Eight cables and hoses rise through the middle of a robot's turning waist and twist by 165° each way. They need a smooth, replaceable lining so they never rub on steel. The bundle is 42.5 mm across.

Heights count from the underside of the base's deck. A fixed steel sleeve, bore 48 mm, runs from 0 to 226, its lower mouth chamfered 2 × 45°. Below it lie a 1 mm gasket with a 53 mm opening and a 4 mm flange with a 48.2 mm opening, both fitted after the lining. Above the sleeve, the turning housing has a 50 mm hole up to 239, where a cable gland closes it. The lining must cover the sleeve's upper edge without touching the gland, and must not creep up or down. Fitters change it from below. 300 a year.

The cables need 42.5 mm and the sleeve offers 48, so the lining is a thin tube: 44 mm bore, 47.4 mm outside, 1.7 mm wall. PA12 is tough and slides well against cable jackets. Powder printing makes the long thin tube and its bead in one piece, without a mould for 300 a year. It leaves a grainy skin that would wear the jackets, so each liner is vapour-smoothed after printing, bore and rounded edges included.

It runs from −12 to 237. The lower end stands 7 mm below the flange, so the cables also miss that edge. The upper end covers the sleeve's rim by 11 mm and stops 2 mm short of the gland. It has 1.3 mm of air all round in the turning hole.

A bead of 51.4 mm diameter fixes the height. It is 1 mm thick, like the gasket, and lies between the sleeve's mouth and the flange. Its upper side is a cone that fits into the mouth's chamfer. The inner edges at both ends are rounded, 1.5 mm below and 1 mm above, because the cables bend there.

The part in build123d (millimetres):

```python
"""Waist liner. It keeps the twisting cables off the steel; its bead lies between the sleeve's mouth and the flange."""

import math
from build123d import *

LEAD = 0.5  # lead-in chamfers
GASKET = 1
LINER_D, LINER_BORE, LINER_SPAN = 47.4, 44, (-12, 237)  # from the deck's underside


def chamfered(points):
    """Corners (a, b), or (a, b, r): a fillet of r, or, if r is negative, a chamfer, which is worked out here."""
    out = []
    for before, p, after in zip(points[-1:] + points[:-1], points, points[1:] + points[:1]):
        if len(p) > 2 and p[2] < 0:
            out += [tuple(p[i] - p[2] * (q[i] - p[i]) / math.dist(p[:2], q[:2]) for i in (0, 1)) for q in (before, after)]
        else:
            out.append(p)
    return out


def polygon(points):
    points = chamfered(points)
    face = Face(Wire.make_polygon([p[:2] for p in points]))
    for a, b, r in (p for p in points if len(p) > 2):
        face = face.fillet_2d(r, [face.vertices().sort_by_distance((a, b, 0))[0]])
    return face


def half_section(profile):
    """A profile of (radius, height), ready to be revolved about Z."""
    return Plane.XZ * polygon(profile)


def machine(cuts):
    """Takes the features off the part that is being built."""
    for cut in cuts:
        add(cut.swarf(), mode=Mode.SUBTRACT)


def revolved(profile, cuts=()):
    with BuildPart() as piece:
        revolve(half_section(profile))
        machine(cuts)
    return piece.part


r, bore, (low, high) = LINER_D / 2, LINER_BORE / 2, LINER_SPAN

result = revolved([(bore, low, 1.5), (r, low), (r, -GASKET), (r + 2, -GASKET), (r + 2, 0), (r, 2), (r, high, -LEAD), (bore, high, 1)])
```
